- Job: take the torque from a moulded acetal wheel and hand it to a steel one, early in a servo's gear train.
- It turns on a fixed, greased steel pin of 1.184 mm. Datum: the thrust face on which it stands, z up; mm.
- The acetal wheel is 12.0 across and occupies z = 0 to 1.25. Its bore may be moulded to any shape that suits.
- The driven wheel has 39 teeth, module 0.3, 20°, shifted -0.5. It is 7.2 away, at z = 1.65 to 2.65.
- The next gear on the same pin stands at z = 3.05 and can lift by 0.15.
- 0.015 N m at stall, reversing constantly; up to 5,800 rpm; 0 to 45 °C.
- 20,000 a year.

A plain press fit in acetal relaxes with time and heat, and this joint reverses constantly. I key it instead. The nine teeth are hobbed right through the part, and over the lowest 1.25 mm they are turned down to 2.8 mm. These stubs sit in a bore of the same shape. Stall presses them with about 12 N in all over some 3 mm², or 4 MPa, which acetal bears easily. The full teeth above form a shoulder for the wheel.

The centres call for nine teeth. They are shifted out by 0.5 to keep their roots strong, and topped at 3.5 mm, because at the full 3.6 mm they would run almost to a point. Between the 1.2 mm bore and the roots, 0.5 mm of steel remains.

The part fills the 3.05 mm up to the next gear, which gives the longest bore. It is 42CrMo4, turned, broached and hobbed, then hardened against wear.

The model, in build123d:

```python
"""First pinion. Its teeth run on as stubs, which key it in the first wheel."""

from functools import cache
from math import acos, cos, hypot, pi, radians, sin, tan
from build123d import *

STAGE_2 = (0.3, 9, 39)
SHIFT = 0.5  # pinions are shifted out, wheels in
BACKLASH_2 = 0.025
ROOT_FILLET = 0.25  # of the module
SMALL_PINION_D = 3.5


def tip_d(module, teeth, shift):
    return module * (teeth + 2 + 2 * shift)


GEAR_GAP = 0.4
WHEEL_1_B = 1.25
STUB_D = 2.8
WHEEL_2_B = 1.0
PINION_1_B = WHEEL_2_B + 2 * GEAR_GAP
BORE_CHAMFER = 0.1
PIN_BORE = 1.2  # H7, sized by a round broach
ON_FLOOR = (Align.CENTER, Align.CENTER, Align.MIN)
HANGING = (Align.CENTER, Align.CENTER, Align.MAX)


def polar(radius, angle):
    return radius * cos(angle), radius * sin(angle)


@cache
def gear_outline(module, teeth, shift, backlash, outside=None):
    """Involute teeth of 20 degrees with rounded roots, the first on +X."""
    pressure = radians(20)
    pitch_r = module * teeth / 2
    base_r, root_r = pitch_r * cos(pressure), pitch_r + module * (shift - 1.25)
    tip_r, foot_r = (outside or tip_d(module, teeth, shift)) / 2, max(base_r, root_r)
    thickness = module * (pi / 2 + 2 * shift * tan(pressure)) - backlash

    def half(r):
        roll = acos(min(1, base_r / r))
        return thickness / (2 * pitch_r) + tan(pressure) - pressure - tan(roll) + roll

    flank = [foot_r + (tip_r - foot_r) * t for t in (0, 0.1, 0.3, 0.6, 1)]
    with BuildSketch() as tooth:
        with BuildLine():
            for side in (-1, 1):
                for first in (0, 2):
                    ThreePointArc(*[polar(r, side * half(r)) for r in flank[first:first + 3]])
            ThreePointArc(*[polar(tip_r, side * half(tip_r)) for side in (-1, 0, 1)])
            Polyline(*[polar(r, side * half(foot_r)) for r, side in ((foot_r, -1), (0.9 * root_r, -1), (0.9 * root_r, 1), (foot_r, 1))])
        make_face()
    with BuildSketch() as outline:
        Circle(root_r)
        with PolarLocations(0, teeth):
            add(tooth.sketch)
        fillet([v for v in outline.vertices() if hypot(v.X, v.Y) < root_r + 0.001], ROOT_FILLET * module)
    return outline.sketch


def pinion_outline(stage, backlash, outside=None):
    return gear_outline(stage[0], stage[1], SHIFT, backlash, outside)


def pin_bore(length):
    """A pinion's running bore, chamfered at both ends."""
    r = PIN_BORE / 2
    with BuildPart() as bore:
        Cylinder(r, length, align=ON_FLOOR)
        Cone(r + BORE_CHAMFER, r, BORE_CHAMFER, align=ON_FLOOR)
        with Locations((0, 0, length)):
            Cone(r, r + BORE_CHAMFER, BORE_CHAMFER, align=HANGING)
    return bore.part


with BuildPart() as pinion:
    Cylinder(SMALL_PINION_D / 2, WHEEL_1_B + PINION_1_B, align=ON_FLOOR)
    with BuildSketch():
        Circle(SMALL_PINION_D)
        Circle(STUB_D / 2, mode=Mode.SUBTRACT)
    extrude(amount=WHEEL_1_B, mode=Mode.SUBTRACT)
    extrude(pinion_outline(STAGE_2, BACKLASH_2, SMALL_PINION_D + 0.1), WHEEL_1_B + PINION_1_B, dir=(0, 0, 1), mode=Mode.INTERSECT)
    add(pin_bore(WHEEL_1_B + PINION_1_B), mode=Mode.SUBTRACT)

result = pinion.part
```
